Design the push button cap for a toy remote; one set has eight, so we need 1.6 million a year.

Heights are from the circuit board's top. Under each cap stands a bought switch with a round plunger, 3.5 mm in diameter, whose end is at 15.0 mm. It moves 0.25 mm at 1.6 N and returns by itself. The housing's face lies from 13.6 to 15.2 mm, with a D-shaped opening on the plunger's axis: one half is round at R3.85, the other is square, 7.7 mm wide, with small corner radii. At the back, a lead-in 0.4 mm deep widens it by 0.25 mm a side. The next cap's axis is 10.7 mm away, on the square side.

The housing is assembled face down: caps are dropped into their openings first, then the board comes on top. A child must not be able to pull a cap out through the face, and it should not rattle.

A cap that is dropped in from behind can carry its own stop, so I give it a flange. It stands 0.8 mm out all round, which puts it 0.45 mm behind the opening's edge, about 0.2 mm of that beyond the opening's lead-in, and no pull from the front gets it through. Its top is at 13.1 mm, 0.5 mm below the face, so it never rubs there.

The D-shaped body is 7.0 mm across, with 0.35 mm of gap each side, and its shape keeps it from turning. It ends at 16.7 mm, so it stands 1.5 mm proud and still 1.25 mm when pressed.

Against rattling, it is fixed to the plunger. The bore is 3.6 mm and 3 mm deep, with three crush ribs that close to 3.4 mm, and a lead-in finds the plunger when the board comes down. Pressing a cap on can also push the plunger in by its 0.25 mm. Left to hang by its flange, a cap would stop 0.5 to 0.75 mm short of its seat and touch the face, which could hold its switch pressed. So the assembly nest must hold the caps' tops 1.25 mm beyond the face, their pressed height, while the board is pressed on; let go, they rise to 1.5 mm. Flange against flange, neighbours stay 2.1 mm apart.

ABS moulds this in one straight-opening tool, parted on the lower end, which can hold many cavities for 1.6 million a year.

The part in build123d (millimetres):

```python
"""Button. A cap that is pressed onto its switch's plunger. Heights here count from the remote's back, 19.8 mm below the board's top."""

import math
from build123d import *

DRAFT = 1
GRIP, GRIP_PLAY, GRIP_RIB_D = 0.05, 0.05, 0.6  # press fits in ABS, a side: crush ribs stand into what they hold, and the bore stays clear
FACE_Z = 35
SKIN = 1.6
BUTTON = 7
BUTTON_TOP = 36.5
BUTTON_Z = 31.8
BUTTON_FLANGE = 0.8
PCB_Z, PCB_T = 18.2, 1.6
PCB_TOP = PCB_Z + PCB_T
TACT_H = 15
PLUNGER_D = 3.5
FLANGE_Z = FACE_Z - SKIN - 0.5  # the top of the flange


def turned(profile, arc=360, rounds=()):
    """A solid about z from (r, z) corners, centred on +x; rounds lists (corner, radius)."""
    with BuildPart() as body:
        with BuildSketch(Plane.XZ.rotated((0, 0, -arc / 2))) as section:
            with BuildLine():
                Polyline(*profile, close=True)
            make_face()
            for corner, radius in rounds:
                fillet(section.vertices().sort_by_distance(profile[corner])[0], radius)
        revolve(axis=Axis.Z, revolution_arc=arc)
    return body.part


def drawn(sketch, z0, z1, taper=DRAFT, edge=0):
    """An outline at z0, which narrows by taper on its way up or down to z1, where edge rounds it."""
    with BuildPart() as body:
        extrude([face if face.normal_at().Z > 0 else -face for face in sketch.faces()], abs(z1 - z0), taper=taper)
        if edge:
            fillet(body.edges().group_by(Axis.Z)[-1], edge)
        if z1 < z0:
            mirror(about=Plane.XY, mode=Mode.REPLACE)
    return body.part.translate((0, 0, z0))


def grip_ribs(d, z0, z1, count=3, start_angle=0):
    """Crush ribs round a shaft of diameter d, which enters at z0."""
    r, lead = GRIP_RIB_D / 2, math.copysign(0.6, z1 - z0)
    with BuildPart() as ribs:
        with PolarLocations(d / 2 - GRIP + r, count, start_angle):
            add(turned(((0, z0), (r - GRIP - 2 * GRIP_PLAY, z0), (r - 0.02, z0 + lead), (r, z1), (0, z1))))
    return ribs.part


def button_plan(grow=0):
    """A D shape, with its flat toward -x."""
    r = BUTTON / 2 + grow
    with BuildSketch() as plan:
        Circle(r)
        Rectangle(r, 2 * r, align=(Align.MAX, Align.CENTER))
        fillet(plan.vertices().group_by(Axis.X)[0], 0.6 + grow)
    return plan.sketch


bore, seat = PLUNGER_D / 2 + GRIP_PLAY, PCB_TOP + TACT_H
with BuildPart() as button:
    add([drawn(button_plan(), BUTTON_Z, BUTTON_TOP, edge=0.4), drawn(button_plan(BUTTON_FLANGE), BUTTON_Z, FLANGE_Z)])
    add(turned(((0, BUTTON_Z), (bore + 0.3, BUTTON_Z), (bore, BUTTON_Z + 0.4), (bore, seat), (0, seat))), mode=Mode.SUBTRACT)
    add(grip_ribs(PLUNGER_D, BUTTON_Z + 0.4, seat))

result = button.part
```
